This part carries the three swinging blades of a robotic mower at 2,500 rpm, and takes the knocks when they hit stones. Heights count from the blades' underside. The blades pivot at 76 mm radius, at 0, 120 and 240 degrees, on screws in flanged brass inserts, whose knurled bodies are 5.7 mm across at the root of the knurl and 8.2 mm long; the flanges' upper faces lie at 2 mm. Each blade is 18 mm wide, reaches 23.6 mm outward and 11.4 mm inward from its pivot, and pulls outward with about 14 N. The motor's hub has its face at 10 mm, a flange of 40 mm, a 12 mm spigot that points down, and threads for three M4 screws on a 30 mm circle at 60, 180 and 300 degrees. Up to 92 mm radius, 12 mm of height are free. Wet grass is constant; 20,000 are needed a year.

Spinning is the easy part: at 88 mm radius the rim runs at 23 m/s, and the hoop stress, density times speed squared, is only 0.7 MPa. Stones decide. PA6 with 30 % glass is tough, holds hot-set inserts well and needs no protection from rust.

The disc is 3 mm thick. Its middle is dished upward by 5 mm to meet the hub, and in this dish the three screw heads sit above the disc's underside, out of the grass. A 12.1 mm bore centres it on the spigot. Stiffness comes from the cone, six ribs and a raised edge 6 mm high.

Bosses 11.6 mm wide surround the inserts over their full length. The outside radius is 88 mm, so the blades stand clear of the edge to cut, and can fold back beneath the disc after a blow.

It is injection moulded, with the parting at its underside.

The part in CadQuery (millimetres):

```python
"""Cutting disc. z = 0 is the underside of the blades."""

import cadquery as cq

GROUND = 8  # height of the ground in the whole mower's drawing; it cancels out in the disc
BLADE_Z = GROUND + 40
BLADE_R = 76
DISC_R = 88
BLADES = 3
HUB_Z = BLADE_Z + 10
HUB_PCD = 30

BLADE_SHOULDER = 1.2
INSERT_D = 5.7
INSERT_FLANGE = 0.8

under, centre = BLADE_SHOULDER + INSERT_FLANGE, HUB_Z - BLADE_Z

disc = (
    cq.Workplane("XZ")
    .polyline([
        (6.05, centre),
        (24, centre),
        (46, under + 3),
        (DISC_R - 2.4, under + 3),
        (DISC_R - 2.2, under + 6),
        (DISC_R - 0.1, under + 6),
        (DISC_R, under),
        (45, under),
        (23, centre - 3),
        (6.05, centre - 3),
    ])
    .close()
    .revolve(360, (0, 0, 0), (0, 1, 0))
)

pegs = (
    cq.Workplane("XY", origin=(0, 0, under + 1))
    .polarArray(BLADE_R, 0, 360, BLADES)
    .circle(11.6 / 2)
    .extrude(8, taper=1)
)

rib_start, rib_end = 44, BLADE_R - 4.5
ribs = (
    cq.Workplane("XY", origin=(0, 0, under + 2))
    .polarArray((rib_start + rib_end) / 2, 0, 360, 2 * BLADES)
    .rect(rib_end - rib_start, 1.8)
    .extrude(4, taper=0.6)
)

insert_holes = (
    cq.Workplane("XY")
    .polarArray(BLADE_R, 0, 360, BLADES)
    .circle((INSERT_D - 0.08) / 2)
    .extrude(under + 10)
)

hub_holes = (
    cq.Workplane("XY")
    .polarArray(HUB_PCD / 2, 60, 360, 3)
    .circle(4.4 / 2)
    .extrude(centre + 1)
)

result = disc.union(pegs).union(ribs).cut(insert_holes).cut(hub_holes)
```
